- Job: one side of the fork that bends a robot's wrist. It ties the bending reducer's output to the housing in front.
- Datum: the bend axis, and the housing's flat side face.
- Reducer output: a 152 mm spigot whose end stands 6 mm beyond that face. It has nine M12 threads at radius 66 mm, in three groups 120° apart with 18° from thread to thread, and three at radius 45, each in line with the middle of a group. One group lies straight ahead.
- Housing: the side face reaches from 118 to 163 mm ahead of the axis and 54 mm up and down. It may be drilled and reamed.
- Outside: a cap, 176 mm across, closes the middle. It is hollow, 153 mm across and 9 mm deep, which leaves room for screw heads. Grease from the reducer must reach it.
- A flexible conduit swings past the outer side.
- Torque: 3,400 N m at peak, both ways.
- It comes off for service, though it fits tightly.
- 1,500 a year, painted.

The torque has to pass from a round seat into a face 140 mm ahead, past a conduit that must not chafe. A ductile iron sand casting gives a thick boss, a thinner arm and well-rounded edges in one piece.

The boss is 176 mm across and 20 mm thick. It is bored 6 mm deep for the spigot, and the 14 mm left take twelve M12 screws in shallow counterbores. A hole in the middle lets grease through to the cap, whose screws go into six M4 threads in the boss.

The arm is 19 mm thick and at least 112 mm wide, with its outer edge rounded to 17 mm. If it had to bend under the whole 3,400 N m, it would see about 100 MPa. At the housing, four M10 screws clamp it, and two 16 mm dowels, reamed with the housing, keep both sides of the fork in line. An M8 thread between the two screws nearest the bend axis takes a jacking screw.

The dowels stand outermost, 142 mm ahead and 39 mm up or down. If the joint takes the whole 3,400 N m as a twist about its own middle, friction under the four screws, at about 50 kN each, holds some 600 N m. The dowels, 78 mm apart, get the rest: 36 kN each, along the arm. That way, at least 13 mm of iron lies between hole and edge; over the dowel's 20 mm in the housing, it is sheared on two planes with about 70 MPa. With the dowels inside the screws, 129 mm ahead and 50 mm apart, friction would hold some 800 N m, but each dowel would get 52 kN with only 3 mm of iron before it, which would yield. Nor can they stand further ahead: the upper hole passes a thread for the conduit's bracket, in the top of the housing, with 3 mm of iron between them.

The model, in CadQuery:

```python
"""Wrist side plate. x runs ahead and y outward along the bend axis; the housing's side face lies at y = 112."""

from math import cos, radians, sin
import cadquery as cq


def polar(r, angle):
    return (r * cos(radians(angle)), r * sin(radians(angle)))


def circle_of(r, count, start=None):
    return [polar(r, (180 / count if start is None else start) + 360 * k / count) for k in range(count)]


def arcs_of(r, count, pitch):
    """Three clusters of bolts, between a reducer's crankshafts."""
    return [polar(r, a + pitch * (k - (count - 1) / 2)) for a in (0, 120, 240) for k in range(count)]


CLEAR = {8: 9, 10: 11, 12: 13.5}
HEAD = {10: 16, 12: 18}  # ISO 4762
LEAD_IN = 0.5  # chamfer on turned ends and bores
RV5_PILOT, RV5_END = 76, 52
RV5_OUT_BOLTS = arcs_of(66, 3, 18) + circle_of(45, 3, 0)
J5_FACE = 66
J6_FACE = 169
SIDE_PLATE_Y = (J5_FACE + 46, J5_FACE + RV5_END, J5_FACE + 66)  # inner face, the carrier's face, outer face
# The dowels take most of the torque, so they stand far apart, and 13 or more from the housing's edges along the arm
EAR_BOLTS, EAR_DOWELS, EAR_JACKS = [(128, -24), (146, -13), (146, 13), (128, 24)], [(142, -39), (142, 39)], [(128, 0)]
SIDE_BOSS_R = 88
SIDE_ARM, SIDE_ARM_T, SIDE_ARM_EDGE = [(22, 82), (86, 57), (J6_FACE - 3, 56)], 19, 17  # half of its outline; the rounding takes nearly all its thickness
SIDE_ARM_R = (20, 200, 21)  # corner radii of the outline
WRIST_CAP_BOLTS = circle_of(82, 6)

inner, carrier, outer = SIDE_PLATE_Y

arm = (
    cq.Workplane("XZ", origin=(0, inner, 0))
    .polyline(SIDE_ARM + [(x, -z) for x, z in SIDE_ARM[::-1]])
    .close()
    .extrude(-SIDE_ARM_T)
    .edges("|Y and (not (<X or >X))").fillet(SIDE_ARM_R[1])
    .edges("|Y and <X").fillet(SIDE_ARM_R[0])
    .edges("|Y and >X").fillet(SIDE_ARM_R[2])
    .faces(">Y").edges().fillet(SIDE_ARM_EDGE)
)

boss = cq.Workplane("XZ", origin=(0, inner, 0)).circle(SIDE_BOSS_R).extrude(inner - outer)

# A machined bore with its lead-in
seat = (
    cq.Workplane("XY")
    .polyline([(0, inner), (RV5_PILOT + LEAD_IN, inner), (RV5_PILOT, inner + LEAD_IN), (RV5_PILOT, carrier), (0, carrier)])
    .close()
    .revolve(360, (0, 0), (0, 1))
)

outer_face = cq.Workplane(cq.Plane(origin=(0, outer, 0), xDir=(1, 0, 0), normal=(0, 1, 0)))

# Tapped M4 hole: thread, then the core drill with its point
cap_tap = (
    cq.Workplane("XZ")
    .polyline([(0, 0), (2, 0), (2, -9), (1.65, -9), (1.65, -11.1), (0, -12.09)])
    .close()
    .revolve(360, (0, 0), (0, 1))
    .val()
)
cap_holes = outer_face.pushPoints(WRIST_CAP_BOLTS).eachpoint(lambda at: cap_tap.moved(at), True)

result = (
    arm.union(boss)
    .cut(seat)
    .cut(cap_holes)
    .copyWorkplane(outer_face)
    .pushPoints(RV5_OUT_BOLTS).cboreHole(CLEAR[12], HEAD[12] + 1, 4)
    .pushPoints(EAR_BOLTS).cboreHole(CLEAR[10], HEAD[10] + 1, 9.5)
    .pushPoints(EAR_DOWELS).hole(16)
    .pushPoints(EAR_JACKS).hole(8)
    .pushPoints([(0, 0)]).hole(CLEAR[8])  # grease way
)
```
